- Drives the slewing axis of a palletizing robot. Play here shows nearly tenfold at the gripper.
- Mates with a fixed internal ring gear: module 5, 80 teeth, 20 degrees, teeth cut 0.15 mm thin, centre distance 140 mm.
- Datum: the gearbox shaft's shoulder. The ring's teeth lie 2 to 48 mm below it.
- Held by a bought cone clamping set that stops on the shoulder. Its outer ring is 75 mm across and lies 5 to 49 mm below the shoulder; its end collars are 68 mm across. It presses outwards with 113 MPa.
- The part must find its height on the set without measuring.
- Torque: 540 N m rated, 1,080 at peaks, 1,650 in an emergency stop, both ways.
- Must pass a 135 mm bore when the gearbox is withdrawn.
- Greased by hand; 20 a year.

The ring and the centre distance fix 24 teeth of module 5. With an addendum of 0.9 module the tips are 129 mm across, which leaves 3 mm all round in the 135 mm bore. The face is 50 mm wide and covers the ring's teeth by 2 mm at each end.

At 1,650 N m the teeth carry 1,650 / 0.06 = 27.5 kN, so I use 16MnCr5, hobbed, case hardened and ground.

The bore is 75 mm, ground for the clamping set. A 5 mm lip with a 70 mm opening passes the set's collar and stops on its outer ring, which sets the height. An undercut before the lip lets the grinding wheel run out.

Under the teeth the rim is 16 mm thick. The set's pressure puts about 330 MPa of hoop stress on the bore and swells the teeth by about 0.1 mm across. Like the ring's, the teeth are cut 0.15 mm thin, so about 0.26 mm of backlash remains in the mesh.

CAD program (build123d, mm):

```python
"""Slew pinion, drawn upside down: z = 0 is the lip's end, level with the gearbox shaft's shoulder, and z runs down from there. Its bore is ground to H7 for the clamping set, which swells the teeth by 0.1 across and so takes 0.04 of their backlash."""

from math import acos, cos, hypot, pi, radians, sin, tan
from build123d import *

LEAD_IN = 0.5
UP = Rot(0, 0, 0)
ABOVE = (Align.CENTER, Align.CENTER, Align.MIN)
RING_MODULE = 5
SLEW_TEETH = 24
SLEW_ADDENDUM, SLEW_BACKLASH = 0.9, 0.15  # of ring and pinion each: the short tips pass the 135 bore
PINION_W = 50
CONE_D = 75
CONE_L = 54
CONE_GRIP = 44
CONE_END_D = 68
LIP_BORE, LIP_T = CONE_END_D + 2, (CONE_L - CONE_GRIP) / 2  # the slew pinion stops on the set's outer ring with this lip
UNDERCUT_R, UNDERCUT_T, UNDERCUT_W, UNDERCUT_RAMP = 0.8, 0.3, 2.5, 1.1  # DIN 509 E, for the grinding wheel before the lip


def stack(steps, at=UP, play=0, mode=Mode.ADD):
    """Cylinders (diameter, from, to) on one axis; with play, the room in which they turn."""
    for d, low, high in steps:
        with Locations(at * Pos(0, 0, low - play)):
            Cylinder(d / 2 + play, high - low + 2 * play, align=ABOVE, mode=mode)


def outline(points, plane=Plane.XY, radii=None):
    """A polygon on a plane; radii rounds the corners that it numbers."""
    area = sum(a[0] * b[1] - b[0] * a[1] for a, b in zip(points, [*points[1:], points[0]]))
    with BuildSketch(plane) as sketch:
        Polygon(*(points if area > 0 else points[::-1]), align=None)
        for corner, radius in (radii or {}).items():
            fillet(sketch.vertices().sort_by_distance((*points[corner], 0))[0], radius)
    return sketch.sketch


def spur_teeth(module, teeth, backlash, addendum=1, dedendum=1.25, root_radius=0):
    """Involute teeth of 20 degrees; the first points along x."""
    pitch = module * teeth / 2
    base, tip, root = pitch * cos(radians(20)), pitch + addendum * module, pitch - dedendum * module
    involute = lambda r: tan(acos(min(base / r, 1))) - acos(min(base / r, 1))
    half = lambda r: (pi * module / 2 - backlash) / (2 * pitch) + involute(pitch) - involute(r)
    point = lambda r, angle: (r * cos(angle), r * sin(angle))
    low = max(base, root)
    flank = [low + (tip - low) * (k / 5) ** 1.5 for k in range(6)]
    with BuildSketch() as sketch:
        with BuildLine():
            for k in range(teeth):
                middle, step = 2 * pi * k / teeth, 2 * pi / teeth
                for side in (-1, 1):
                    Spline(*[point(r, middle + side * half(r)) for r in flank])
                    if low > root:
                        Line(point(root, middle + side * half(low)), point(low, middle + side * half(low)))
                ThreePointArc(point(tip, middle - half(tip)), point(tip, middle), point(tip, middle + half(tip)))
                ThreePointArc(point(root, middle + half(low)), point(root, middle + step / 2), point(root, middle + step - half(low)))
        make_face()
        if root_radius:
            fillet([v for v in sketch.vertices() if hypot(v.X, v.Y) < root + 0.01], root_radius)
    return sketch.sketch


def rims(part, d, *heights):
    """The circular edges of that diameter, at those heights."""
    circles = part.edges().filter_by(GeomType.CIRCLE)
    return [e for e in circles if abs(2 * e.radius - d) < 0.001 and any(abs(e.arc_center.Z - z) < 0.001 for z in heights)]


def pinion(module, teeth, backlash, bore, addendum=1):
    with BuildPart() as gear:
        extrude(spur_teeth(module, teeth, backlash, addendum, root_radius=0.47 * module), PINION_W, dir=(0, 0, 1))
        stack([(bore, 0, PINION_W)], mode=Mode.SUBTRACT)
        chamfer(rims(gear, bore, 0, PINION_W), LEAD_IN)
    return gear.part


r, ground = CONE_D / 2, LIP_T + UNDERCUT_W
seat = [(0, LIP_T), (r + UNDERCUT_T, LIP_T), (r + UNDERCUT_T, ground - UNDERCUT_RAMP), (r, ground), (r, PINION_W), (0, PINION_W)]
with BuildPart() as gear:
    add(pinion(RING_MODULE, SLEW_TEETH, SLEW_BACKLASH, LIP_BORE, SLEW_ADDENDUM))
    revolve(outline(seat, Plane.XZ, {1: UNDERCUT_R}), Axis.Z, mode=Mode.SUBTRACT)
    chamfer(rims(gear, CONE_D, PINION_W), LEAD_IN)

result = gear.part
```
